- Pressed by a finger, it pushes a lock pin out of a bar, so that the upper cuff of a prosthetic socket can be moved up or down.
- Datum: centre of its pocket, at the cuff's face; y up the limb.
- Pocket: 16 × 30 mm, corners R5.45, floor 3.6 mm deep.
- Lock pin: 11 mm below the centre. Its M2.5 stud is 3 mm long, and its shoulder seats 2 mm under the cuff's face. The floor has a 7 mm hole round it.
- Travel: 2.6 mm, ended by the pocket's floor.
- Return: four coil springs standing on the floor, 4.5 mm across, 7.8 mm long when free, 0.93 N/mm each. Wanted: about 8 N at rest and no more than 20 N pressed.
- Must still stand proud when pressed.
- 40 a year, in sweat and rain.

I fill the pocket with 0.25 mm of play all round: 15.5 by 29.5 mm. The button's back rests 1 mm under the face, so the floor stops it after 2.6 mm. Its top stands 3.2 mm proud, and 0.6 mm is left when it is pressed. A shallow dish guides the finger.

Springs 7.8 mm long need depth, so they sink 3 mm into the button and stand 5.6 mm long at rest. That gives 4 × 2.2 × 0.93 = 8 N, and about 18 N pressed. The pin's hole takes up the lower end of the floor. I set the springs in two pairs just above it; the nearer pair clears the hole by 0.3 mm.

The stud screws into a heat-set insert, in a 6.6 mm boss that reaches down to the pin's shoulder. PA12, sintered, gives the thin walls between the pockets without a mould.

The model, in build123d:

```python
"""Upper button."""

from types import SimpleNamespace as Sizes
from build123d import *

FRONT_STAY_Y = 27
FRONT_STAY_THIN = 6.5
FRONT_BEND_Z, FRONT_BENDS, FRONT_BEND_SPAN = 81, (5.5, 8.2), 116
UPPER = Sizes(along=58, high=24, half=22.5, sag=1.8, band=8, seam=(63, -25), droop=4, angle=52, skew=6,
              inner=24, outer=21, highs=(24, 25), corner=10, knob=-3, pad=(8.5, 7), boss=None, groove=None,
              screws=[(x, s * y) for x, y in ((-18.5, 18.5), (13.5, 17.5)) for s in (1, -1)], heights=(-10, 25),
              wound=[(1, 0)], anchors=[], stay=FRONT_STAY_THIN, sunk=0, back=14.5, pin=-11, tenon=(7, 0),
              springs=[(4.2, -6.6), (3.2, -0.8)], keeper_screw=6, hollow=7.6, rib=1.6)
BUTTON_W, BUTTON_L, BUTTON_R, BUTTON_TOP, BUTTON_RIM, BUTTON_DISH = 15.5, 29.5, 5.2, 3.2, 3, 0.3
BUTTON_BACK, BUTTON_TRAVEL, BUTTON_SEAT, BUTTON_BOSS = -1, 2.6, 2, (6.6, 1)
BUTTON_SPRING = Sizes(wire=0.4, outer=4.5, coils=3.5, free=7.8)  # four of them: 8 N at rest, 18 N to unlock
LOCK_PIN = Sizes(neck=3, collar=4.7, collar_l=2.2, tail=8, stud=2.5, stud_l=3, relief=(1.8, 0.7), insert=3.5, socket=(2, 2))
M3_ROOM = 0.5
CUT = Mode.SUBTRACT
STANDING = (Align.CENTER, Align.CENTER, Align.MIN)
LEFT, RIGHT = -1, 1


def oblong(width, length, radius, plane=Plane.XY):
    with BuildSketch(plane) as sketch:
        RectangleRounded(width, length, radius)
    return sketch.sketch


def slab(sketch, low, high, mode=Mode.ADD):
    """Extrudes a sketch that lies in XY from one height to another."""
    extrude(Pos(0, 0, low) * sketch, high - low, dir=(0, 0, 1), mode=mode)


def rod(diameter, low, high, mode=Mode.ADD):
    with Locations((0, 0, low)):
        Cylinder(diameter / 2, high - low, align=STANDING, mode=mode)


FIRST_BEND = Pos(0, FRONT_STAY_Y, FRONT_BEND_Z) * Rot(-FRONT_BENDS[0], 0, 0)  # on the outer face
SECOND_BEND = FIRST_BEND * Pos(0, 0, FRONT_BEND_SPAN) * Rot(-FRONT_BENDS[1], 0, 0)
UPPER.on_stay = SECOND_BEND * Pos(0, 0, UPPER.along)


def button_springs(cuff):
    return [(side * x, y) for side in (LEFT, RIGHT) for x, y in cuff.springs]


BUTTON_FLOOR, PIN_SHOULDER = BUTTON_BACK - BUTTON_TRAVEL, BUTTON_BACK - BUTTON_BOSS[1]
BUTTON_SPRING.fitted = BUTTON_SEAT - BUTTON_FLOOR
cuff = UPPER

with BuildPart() as cap:
    slab(oblong(BUTTON_W, BUTTON_L, BUTTON_R), BUTTON_BACK, BUTTON_TOP)
    fillet(cap.faces().sort_by(Axis.Z)[-1].edges(), 1.8)
    extrude(oblong(BUTTON_W - 2 * BUTTON_RIM, BUTTON_L - 2 * BUTTON_RIM, BUTTON_R - BUTTON_RIM, Plane.XY.offset(BUTTON_TOP)),
            -BUTTON_DISH, taper=60, mode=CUT)
    with Locations(*button_springs(cuff)):
        rod(BUTTON_SPRING.outer + 0.5, BUTTON_BACK, BUTTON_SEAT, CUT)
    with Locations((0, cuff.pin)):
        rod(BUTTON_BOSS[0], PIN_SHOULDER, BUTTON_BACK)
        rod(LOCK_PIN.insert, PIN_SHOULDER, PIN_SHOULDER + LOCK_PIN.stud_l + M3_ROOM, CUT)

result = cap.part
```
